The lid closes the flight controller's case in a drone and holds its circuit board down; 10,000 a year. It meets a lower half whose rim is 43.6 x 65.6 mm with 3 mm corners and a 1.5 mm wall; measured from that rim and the case's centre, the 40 x 62 mm board with 2 mm corners has its upper face 0.8 mm up, and four tapping screws of 2.2 mm, with heads 4.2 mm across, go down through it at (±15.5, ±21.5) and should not stand proud. Plugs enter over the rim on all four sides, in the middle 33 mm of the long sides up to 6 mm high and the middle 35 mm of the short sides up to 3.9 mm, where the headers stand 27 mm from the centre, and 19.5 mm is free above the rim.

Plugs on all four sides cut away much of this lid's walls, so the screws and the roof do the holding. I injection mould it in ABS, 1.5 mm thick and parted at the rim.

It rises 7.7 mm, which puts the ceiling at 6.2 mm, just above the long sides' openings of 34 x 6.1 mm. The short sides open 36 x 4 mm. All four start at the rim, so the core forms them and no slide is needed.

Four wells 7.2 mm across reach down to the board and press it onto the lower half. Each is 4.8 mm wide inside, so the screw head sinks below the roof onto a 1.5 mm floor with a 2.4 mm hole. The wells stand just outside the long sides' openings. On the short sides they are in line with the openings but end 25.1 mm from the centre, behind the headers, so they don't block a plug on any side.

Inside, the lid leaves 0.3 mm round the board. Walls and wells have 1° of draft.

The part in FreeCAD (millimetres):

```python
"""Controller lid. Z runs up from the underside of the whole case, so the rim lies at z = 14.3."""

import math
import FreeCAD as App
import Part
from FreeCAD import Vector

FC_W, FC_L, FC_H, FC_WALL, FC_CORNER = 43.6, 65.6, 22, 1.5, 3
FC_FLOOR_R = FC_WALL / 2
FC_BOARD, FC_BOARD_Z, FC_HOLE_D = (40, 62, 1.6), 13.5, 2.4
FC_SPLIT = FC_BOARD_Z + FC_BOARD[2] / 2
FC_SCREWS = [(x, y) for x in (-15.5, 15.5) for y in (-21.5, 21.5)]
FC_SIDE_PORT, FC_END_PORT = (34, 6.1), (36, 4)  # width, height over the split
DRAFT = math.tan(math.radians(1))


def rounded(width, length, radius, z=0):
    x, y = width / 2 - radius, length / 2 - radius
    corners = [(x, y, 0), (-x, y, 90), (-x, -y, 180), (x, -y, 270)]
    arcs = [Part.makeCircle(radius, Vector(cx, cy, z), Vector(0, 0, 1), a, a + 90) for cx, cy, a in corners]
    edges = []
    for arc, following in zip(arcs, arcs[1:] + arcs[:1]):
        edges += [arc, Part.makeLine(arc.Vertexes[-1].Point, following.Vertexes[0].Point)]
    return Part.Wire(edges)


def tapered_block(width, length, radius, z, height):
    """A rounded block whose walls lean in by 1 degree towards the top."""
    inset = height * DRAFT
    bottom = rounded(width, length, radius, z)
    top = rounded(width - 2 * inset, length - 2 * inset, radius - inset, z + height)
    return Part.makeLoft([bottom, top], True, True)


def edges_at(shape, z):
    return [e for e in shape.Edges if abs(e.CenterOfMass.z - z) < 0.01]


def case_shell(height):
    """Half of the case, from the split up."""
    depth = height - FC_WALL
    outer = tapered_block(FC_W, FC_L, FC_CORNER, FC_SPLIT, height)
    outer = outer.makeChamfer(0.8, edges_at(outer, FC_SPLIT + height))
    inner = tapered_block(FC_W - 2 * FC_WALL, FC_L - 2 * FC_WALL, FC_CORNER - FC_WALL, FC_SPLIT, depth)
    inner = inner.makeFillet(FC_FLOOR_R, edges_at(inner, FC_SPLIT + depth))
    return outer.cut(inner)


def lid_ports():
    """Notches in the lid's four walls, for the plugs."""
    ports = []
    reach = FC_WALL + 0.5
    for along_y, (width, high) in ((True, FC_SIDE_PORT), (False, FC_END_PORT)):
        port = [(-width / 2 - 0.3, FC_SPLIT - 0.1), (width / 2 + 0.3, FC_SPLIT - 0.1), (width / 2, FC_SPLIT + high), (-width / 2, FC_SPLIT + high)]
        wall = (FC_W if along_y else FC_L) / 2
        for side in (-1, 1):
            start = side * wall - reach
            if along_y:
                points = [Vector(start, u, z) for u, z in port]
                direction = Vector(2 * reach, 0, 0)
            else:
                points = [Vector(u, start, z) for u, z in port]
                direction = Vector(0, 2 * reach, 0)
            ports.append(Part.Face(Part.makePolygon(points + points[:1])).extrude(direction))
    return ports


board_top = FC_BOARD_Z + FC_BOARD[2]
well_depth = FC_H - FC_WALL - board_top
inset = well_depth * DRAFT

# Screw wells, which hold the board down
wells = [Part.makeCone(7.2 / 2 - inset, 7.2 / 2, well_depth, Vector(x, y, board_top)) for x, y in FC_SCREWS]
bores = [Part.makeCone(4.8 / 2 - inset, 4.8 / 2, well_depth, Vector(x, y, board_top + FC_WALL)) for x, y in FC_SCREWS]
holes = [Part.makeCylinder(FC_HOLE_D / 2, FC_H, Vector(x, y, 0)) for x, y in FC_SCREWS]

part = case_shell(FC_H - FC_SPLIT).multiFuse(wells).removeSplitter()
for tool in bores + holes + lid_ports():
    part = part.cut(tool)

result = part.removeSplitter()
Part.show(result)
```
